To correct its span, a precision balance lowers a built-in roller onto its lever, 54 mm from the fulcrum. The load on the pan acts at 1.6 mm, and the roller should stand for about 12 kg of it. We build 2,000 balances a year, with one roller each.

Measure along the roller from its middle, and across from its level axis as lowered.

- Lever arms: 25.8 to 28.8 mm out on both sides, with 20 mm wide cut-outs, round at the bottom about the axis. They must never touch the roller.
- Seats: two hardened 3 mm pins per arm, 9.9 mm to each side and 9.9 mm below, projecting to 35.8 mm out.
- Lifter: two walls, 15.5 to 18.3 mm out, with 90° vees. It raises the roller 2 mm, the vees' points then lying 14.1 mm below its axis. Lowered, it sinks 2 mm clear.
- A leaf spring 24 mm wide presses on the raised roller's middle.
- A circuit board starts 51 mm out.

A motor with magnets lies 11 mm away. The mass must not drift.

Everything that touches the roller suits a round bar, so it is turned, each half in one chucking. Stainless 316 does not rust, which would change the mass, and is practically non-magnetic, so the motor's magnets do not pull on it. It is polished last.

The four pins ask for a diameter of 25 mm. At 100 mm length the grooved bar has 43 cm³, or 0.34 kg, and 0.34 x 54 / 1.6 = 11.5 kg. Its ends stay 1 mm short of the board.

Two necks of 20 mm diameter lie in the vees. They are 3.4 mm wide at the root, which lets the roller shift by about 0.2 mm each way. Their flanks flare by 0.6 mm, so this play more than doubles once the lifter has sunk clear.

Two wider grooves, 8 mm across and 16 mm in diameter at the root, let the lever arms pass with 2.5 mm at each side and 2 mm below. Outside them the full diameter rests on the pins. The plain middle, 29 mm long, takes the leaf spring.

The model, in build123d:

```python
"""Weight: the roller stood on end. Its axis, level in the balance, is Z here, and its middle is the origin."""

from build123d import *

CELL_W = 50
ARM_T = 3
ARM_GAP = 0.8
WEIGHT_D = 25
WEIGHT_L = 100
WEIGHT_NECK = 20
WEIGHT_WAIST = 16
LIFTER_Y = 17
LIFTER_WALL = 3
SIDES = (-1, 1)
ARM_Y = CELL_W / 2 + ARM_GAP
WEIGHT_GROOVES = [(s * y, *form) for s in SIDES for y, *form in ((LIFTER_Y, LIFTER_WALL + 0.4, 0.6, WEIGHT_NECK), (ARM_Y + ARM_T / 2, ARM_T + 5, 0, WEIGHT_WAIST))]

with BuildPart() as weight:
    with BuildSketch(Plane.XZ) as section:
        Rectangle(WEIGHT_D / 2, WEIGHT_L, align=(Align.MIN, Align.CENTER))
        chamfer(section.vertices().group_by(Axis.X)[-1], 0.5)
        for z, width, flare, root in WEIGHT_GROOVES:
            Polygon((root / 2, z - width / 2), (WEIGHT_D / 2, z - width / 2 - flare), (WEIGHT_D / 2, z + width / 2 + flare), (root / 2, z + width / 2),
                    align=None, mode=Mode.SUBTRACT)
    revolve(axis=Axis.Z)

result = weight.part
```
